Hydraulic cylinders in a grapple are pinned at both ends. The same eye is to serve the barrel's closed end and the rod's end, so 600 are needed a year.

From the pin's axis as datum:

- The barrel's cap, 120 mm across, or the rod, 55 mm across, is welded on at a plane 60 mm away.
- A hardened bush, 70 mm outside and 50 mm long, is pressed in. It takes grease from a groove round its middle.
- At the rod's end the neighbours leave 58 mm along the pin, which must also hold a spacer at each side.
- Push 275 kN, pull 192 kN, at every cycle.
- Greased by hand through an M10 x 1 nipple, with rubble about.

One shape for both ends needs a foot that suits a 120 mm cap and a 55 mm rod. A flat foot, 90 mm wide, does: it lies within the cap and, across its width, reaches past the rod on both sides.

The eye is 50 mm thick, as long as its bush, and leaves 4 mm at each side for spacers. It is flame-cut from 55 mm S355 plate and faced on both sides. The bore is finished after welding, so it stays true to the cylinder.

The outer radius is 55 mm. Under pull the section beside the bore sees 192,000 / (40 x 50) = 96 MPa, which leaves room for fatigue.

The nipple sits opposite the foot, away from the weld, in line with the bush's groove. Its seat is sunk by 5 mm, so that less of it stands out to be knocked off.

The part in build123d (millimetres):

```python
"""Cylinder eye. The foot faces -X and the bore runs along Z."""

import math
from build123d import *

LEAD = 1  # lead-in chamfer
BUSH_D = 70
EYE_R = 55
NIPPLE_D = 10
NIPPLE_SPOT_D = 20
NIPPLE_SINK = 5
EYE_T, EYE_FOOT, EYE_FOOT_W = 50, 60, 90
TOP = (Align.CENTER, Align.CENTER, Align.MAX)


def polar(r, angle, at=(0, 0)):
    return (at[0] + r * math.cos(math.radians(angle)), at[1] + r * math.sin(math.radians(angle)))


def heading(a, b):
    return math.degrees(math.atan2(b[1] - a[1], b[0] - a[0]))


def outline(*corners):
    """A face of straights and arcs, counter-clockwise: (x, y) is a corner, (x, y, r) a circle that it passes round, with r < 0 a hollow."""
    circles = [(*c, 0)[:3] for c in corners]
    runs = []
    for a, b in zip(circles, circles[1:] + circles[:1]):
        way = heading(a, b) - math.degrees(math.asin((b[2] - a[2]) / math.dist(a[:2], b[:2])))
        runs.append((polar(a[2], way - 90, a), polar(b[2], way - 90, b), polar(1, way)))
    with BuildSketch() as sketch:
        with BuildLine():
            for (start, end, way), (following, _, _) in zip(runs, runs[1:] + runs[:1]):
                if math.dist(start, end) > 0.001:
                    Line(start, end)
                if math.dist(end, following) > 0.001:
                    TangentArc(end, following, tangent=way)
        make_face()
    return sketch.sketch


def half_section(*points):
    """The (diameter, height) outline of a round piece, to be revolved about Z."""
    with BuildSketch(Plane.XZ) as sketch:
        with BuildLine():
            Polyline(*[(d / 2, z) for d, z in points], close=True)
        make_face()
    return sketch.sketch


def bore_section(d, length):
    """A through bore with a lead-in at both ends."""
    return half_section((0, 0), (d + 2 * LEAD, 0), (d, LEAD), (d, length - LEAD), (d + 2 * LEAD, length), (0, length))


def grease_hole(depth):
    """A sunk seat for a grease nipple, down from z = 0 into a bore."""
    with BuildPart() as hole:
        Cylinder(NIPPLE_SPOT_D / 2, NIPPLE_SINK, align=TOP)
        Cylinder(NIPPLE_D / 2, depth + 4, align=TOP)
    return hole.part


def facing(at, way, x=None):
    """The place at a point whose Z points that way."""
    return Plane(origin=at, x_dir=x, z_dir=way).location


with BuildPart() as eye:
    extrude(outline((-EYE_FOOT, -EYE_FOOT_W / 2), (0, 0, EYE_R), (-EYE_FOOT, EYE_FOOT_W / 2)), EYE_T)
    revolve(bore_section(BUSH_D, EYE_T), Axis.Z, mode=Mode.SUBTRACT)
    with Locations(facing((EYE_R, 0, EYE_T / 2), (1, 0, 0))):
        add(grease_hole(EYE_R - BUSH_D / 2), mode=Mode.SUBTRACT)

result = eye.part
```
